We need the last gear of a small gearbox, one part for both wheels and side brushes: four per robot, 240,000 a year. Datum: gear axis, z = 0 at the gearbox's outer face, output towards −z.

- It is driven at 4:1 by an acetal pinion of 12 teeth, module 0.6, 20°, profile shift +0.3, 18 mm away, with teeth from z 2.5 to 7.9. The pinion is one piece with a wheel 29.6 mm across, which starts at z 7.9 and turns over the back of this gear, so nothing here may reach that height.
- In the wheel drive it runs in a ball bearing of 10 mm bore, z −3 to 2. In the brush drive it runs in a bush of 10.24 to 10.38 mm bore, z −4.7 to 2.
- A fixed post, 4.9 mm at most, comes from behind down to z 3 to steady it.
- The driven hub has a hexagon socket from z −5.2 to −11, 8.06 mm across flats at its mouth and 7.94 mm at its end. A 2.9 mm thread-forming screw holds the hub and reaches z −3.3 at most.

Worst torque is 0.6 N·m, with 17 N of wheel load at z −9.5. Expect grease and fine dust.

For 4:1 against 12 teeth, this gear has 48, with a profile shift of −0.3 to keep the 18 mm centres. I mould it in PA6, since nylon against acetal wears better than acetal against itself.

At 0.6 N·m the tooth force is 0.6 / 0.0144 = 42 N. The teeth are 5 mm wide, so they carry about 8 N per mm. Behind them the web is thinned to 2.2 mm to keep the sections even.

Gear, journal and hexagon are one piece, so no joint between them has to carry the torque. The 10.08 mm journal presses into the bearing and runs free in the bush. A small shoulder at z 2 sets the gear's height. The hexagon tapers slightly to ease the hub on. A 5.1 mm bore from behind takes the post and stops 1.2 mm short of the screw's pilot hole.

The part in FreeCAD (millimetres):

```python
"""Output gear. Its journal runs in the case, its hexagon drives a wheel or brush, and the cover's post steadies its back."""

import math
import FreeCAD as App
import Part
from FreeCAD import Vector

WALL = 2
DRAFT = 0.6
LEAD = 0.3
PILOT = 2.3
MODULE, SHIFT, BACKLASH = 0.6, 0.3, 0.1
WHEEL_Z = 48
LEVEL_A = 2.5
LEVEL_B = 7.9
TIGHT = 0.08  # interference of a moulded seat on a bearing, shaft or pin
JOURNAL, HEX, HEX_FROM, HEX_TO = 10 + TIGHT, 8, -5, -11


def polar(r, angle, z=0):
    return Vector(r * math.cos(math.radians(angle)), r * math.sin(math.radians(angle)), z)


def disc(d, z0, z1, draft=0):
    """The disc at true size at z0, narrowing toward z1."""
    height, base, way = abs(z1 - z0), Vector(0, 0, z0), Vector(0, 0, z1 - z0)
    if draft:
        return Part.makeCone(d / 2, d / 2 - height * math.tan(math.radians(draft)), height, base, way)
    return Part.makeCylinder(d / 2, height, base, way)


def hexagon(across, z0, z1, draft=DRAFT):
    """The hexagon at true size at z0, narrowing toward z1."""
    end = across - 2 * abs(z1 - z0) * math.tan(math.radians(draft))
    a = [polar(across / math.sqrt(3), 60 * k, z0) for k in range(6)]
    b = [polar(end / math.sqrt(3), 60 * k, z1) for k in range(6)]
    outlines = [a, b] + [[a[k - 1], a[k], b[k], b[k - 1]] for k in range(6)]
    faces = [Part.Face(Part.makePolygon(points + points[:1])) for points in outlines]
    return Part.makeSolid(Part.makeShell(faces))


def bore(d, z0, z1, draft=0):
    """A hole with a lead-in at the mouth z0."""
    lead = disc(d + 2 * LEAD, z0, z0 + math.copysign(LEAD, z1 - z0), 45)
    return disc(d, z0, z1, draft).fuse(lead)


def teeth(count, shift):
    """Involute spur teeth, 20 degrees. A pinion has a tooth on x, a wheel a gap."""
    pressure, pitch = math.radians(20), MODULE * count / 2
    base, root, tip = pitch * math.cos(pressure), pitch + MODULE * (shift - 1.25), pitch + MODULE * (shift + 1)
    thick = MODULE * (math.pi / 2 + 2 * shift * math.tan(pressure)) - BACKLASH / 2

    def half(r):
        a = math.acos(min(base / r, 1))
        return math.degrees(thick / (2 * pitch) + math.tan(pressure) - pressure - math.tan(a) + a)

    start = base if base > root + 0.2 else root
    flank, edges = (start, (start + tip) / 2, tip), []
    for k in range(count):
        at = (k + 0.5 * (shift < 0)) * 360 / count
        up = [polar(r, at - half(r)) for r in flank]
        down = [polar(r, at + half(r)) for r in flank[::-1]]
        gap = [down[-1]]
        if start > root:
            gap += [polar(root, at + half(root)), polar(root, at + 360 / count - half(root))]
        gap.append(polar(start, at + 360 / count - half(start)))
        edges += [Part.Arc(*up).toShape(), Part.LineSegment(up[-1], down[0]).toShape(), Part.Arc(*down).toShape()]
        edges += [Part.LineSegment(a, b).toShape() for a, b in zip(gap, gap[1:])]
    return Part.Face(Part.Wire(edges))


count = WHEEL_Z

top = LEVEL_B - 0.4
gear = teeth(count, -SHIFT).extrude(Vector(0, 0, top - LEVEL_A))
gear.translate(Vector(0, 0, LEVEL_A))
gear = gear.cut(disc(MODULE * count - 5.5, top, LEVEL_A + 2.2).cut(disc(10, top, LEVEL_A + 2.2)))
gear = gear.multiFuse([
    disc(JOURNAL + 2, LEVEL_A, WALL),
    disc(JOURNAL, WALL, HEX_FROM + LEAD),
    disc(JOURNAL, HEX_FROM + LEAD, HEX_FROM, 45),
    hexagon(HEX, HEX_FROM, HEX_TO),
]).removeSplitter()
gear = gear.cut(bore(5.1, top, -1.5, DRAFT))
gear = gear.cut(bore(PILOT, HEX_TO, -2.7))

result = gear.removeSplitter()
Part.show(result)
```
